Design the piece that stops a toothed belt from climbing out of its jaw. The jaw is bolted to a carriage plate and is 30 mm long; nothing may stand out beyond its ends, because the belt's wheels pass close by.

Take the jaw's rib tops as zero height and the plate's face as zero depth. The belt lies on the ribs from 8 to 23 mm deep, and its back is 1.77 mm high. Between plate and belt the jaw has a flat footing, 7.5 mm deep and 2 mm below zero, with two M3 threads 22 mm apart, 3.75 mm from the plate. The jaw ends at 23.5 mm deep.

Up to 60 N pulls along the belt; assume that as much could lift it. The piece must come off from above when a belt is changed. Yearly need: 40.

Screws fit on one side of the belt only, so the keeper is a strap with a foot, overhanging the belt. The foot stands on the jaw's metal, and the 3.6 mm step from foot to strap sets how hard the belt is pressed. The strap's face lies 1.6 mm above the ribs and the belt's back at 1.77 mm, a squeeze of 0.17 mm. However hard the screws are turned, the belt isn't crushed.

It is milled from 6061 aluminium, because that step has to be held to a tenth or so, which a bent strip wouldn't do. The strap is 4 mm thick. If 60 N lifted it at the belt's middle, 8.2 mm from the foot, the stress would be 492 / (30 x 4² / 6) = 6 MPa.

The foot is 7.1 mm deep, with 0.2 mm of play to the plate and to the ribs. Two 3.4 mm holes pass the screws from above.

CAD program (CadQuery, mm):

```python
"""X belt keeper."""

import cadquery as cq


def both(middle, half):
    return middle - half, middle + half


CLEAR = {3: 3.4, 4: 4.5, 5: 5.5, 6: 6.6, 10: 11, 16: 16.5}  # clearance holes
HTD_5 = dict(pitch=5, wide=15, back=1.2, land=0.57, depth=1.9, root=1.5, tip=0.8, groove=3.3, face=17, flange=36, rim=1.5, hub=23, hub_l=6, screw=4)
BELT_SQUEEZE = 0.2  # a keeper, screwed down on its jaw, is to press the belt's back by about so much; its face is rounded to 0.1 mm, which leaves 0.17 here
X_JAW = dict(length=30, height=11, foot=7.5, strap=4, seat_screws=5, clamp_screws=11)


def groove_depth(belt):
    return round(belt["depth"] + 0.1, 1)


def keeper_levels(belt, jaw):
    """The keeper's foot, its face on the belt and its top, from the belt's lands."""
    face = round(belt["land"] + belt["back"] - BELT_SQUEEZE, 1)
    return -groove_depth(belt), face, face + jaw["strap"]


def jaw_reach(belt, jaw):
    return jaw["foot"] + belt["wide"] + 1


belt = HTD_5
jaw = X_JAW

(foot, face, top), reach, (near, far) = keeper_levels(belt, jaw), jaw_reach(belt, jaw), (0.2, jaw["foot"] - 0.2)
strap = (
    cq.Workplane("YZ")
    .polyline([(near, foot), (far, foot), (far, face), (reach, face), (reach, top), (near, top)])
    .close()
    .extrude(jaw["length"] / 2, both=True)
    .copyWorkplane(cq.Workplane("XY", origin=(0, jaw["foot"] / 2, top)))
    .pushPoints([(x, 0) for x in both(0, jaw["clamp_screws"])])
    .hole(CLEAR[3])
)

result = strap
```
